In a three-blade wind turbine a steel plate carries the blades. We need the boss that joins this plate to the generator's shaft. Its rear face is the datum.

- Shaft: 24.98 mm across up to +33 mm, with an 8 x 7 mm key, 32 mm long, that stands 3 mm out of it.
- A sleeve on the shaft, 46 mm across at its end, supports the rear face.
- Plate: 8 mm thick, rear face at +18 mm. Its eye is 40 mm across, with two flats 36.2 mm apart.
- In front, a cupped washer presses on the plate over a ring from 40.3 to 56 mm. The cup is 11.5 mm deep. A nut pulls it back with 42 kN.
- Loads: 105 N m of braking torque, and 140 N m of bending that reverses with each turn while the head swings.
- Outdoor air with rain, -20 to +40 °C.
- Make 1,500 a year.

A weld between plate and boss would lie where the bending is worst and could tire there. I clamp the plate instead, against a 56 mm shoulder on a boss turned from S355.

Over the ring from 40 to 56 mm, 42 kN keeps the joint shut up to 42 kN x 10.6 mm = 440 N m, three times the swing's 140. Friction of 0.15 at the shoulder holds 42 kN x 0.15 x 24 mm = 151 N m, more than the braking torque. Two flats, 36 mm apart, stop the plate if it ever slips.

The plate is pressed onto a 40.06 mm spigot, which centres it. Beyond the plate the spigot drops to 39.8 mm to guide it on, and ends 1.5 mm short of the cup's roof. So the nut's whole pull goes through the plate.

Behind the shoulder the boss tapers to 46 mm, to match the sleeve. The bore is reamed and its keyway broached after pressing, and the hub is then zinc plated.

The part in CadQuery (millimetres):

```python
"""Hub boss."""

import cadquery as cq

DEBURR, EDGE_BREAK, LEAD_IN = 0.3, 0.5, 1
SHOULDER_R = 0.8
KEY_W = 8
KEYWAY_RISE = 3.3
HUB_SEAT_D = 25
HUB_SEAT_X = 262
SEAT_RELIEF = 0.6
HUB_X = 280
HUB_T = 8
HUB_BOSS_D, HUB_BOSS_L, HUB_SPIGOT_D = 46, 36, 40
HUB_FIT = 0.06
HUB_FLATS = 36
HUB_GUIDE_D = 39.8
HUB_CLAMP_D, HUB_CLAMP_RIM = 56, 4

bore, boss, clamp, spigot, guide = HUB_SEAT_D / 2, HUB_BOSS_D / 2, HUB_CLAMP_D / 2, (HUB_SPIGOT_D + HUB_FIT) / 2, HUB_GUIDE_D / 2
relief = (HUB_SPIGOT_D - SEAT_RELIEF) / 2
shoulder, length = HUB_X - HUB_SEAT_X, HUB_BOSS_L

hub = (
    cq.Workplane("XZ")
    .polyline([
        (bore, SHOULDER_R), (bore + SHOULDER_R, 0), (boss - LEAD_IN, 0), (boss, LEAD_IN),
        (clamp, shoulder - HUB_CLAMP_RIM), (clamp, shoulder - DEBURR), (clamp - DEBURR, shoulder),
        (relief, shoulder), (relief, shoulder + LEAD_IN), (spigot, shoulder + LEAD_IN),
        # Beyond the plate's seat, the spigot guides the plate on
        (spigot, shoulder + HUB_T), (guide, shoulder + HUB_T + LEAD_IN),
        (guide, length - EDGE_BREAK), (guide - EDGE_BREAK, length), (bore + EDGE_BREAK, length), (bore, length - EDGE_BREAK),
    ])
    .close()
    .revolve(360, (0, 0, 0), (0, 1, 0))
)

flat_y = (HUB_FLATS + HUB_SPIGOT_D) / 2
flats = (
    cq.Workplane("XY", origin=(0, 0, shoulder))
    .pushPoints([(0, -flat_y), (0, flat_y)])
    .rect(HUB_SPIGOT_D, HUB_SPIGOT_D)
    .extrude(length)
)
keyway = (
    cq.Workplane("XY")
    .rect(bore + KEYWAY_RISE, KEY_W, centered=(False, True))
    .extrude(length)
)

result = hub.cut(flats).cut(keyway)
```
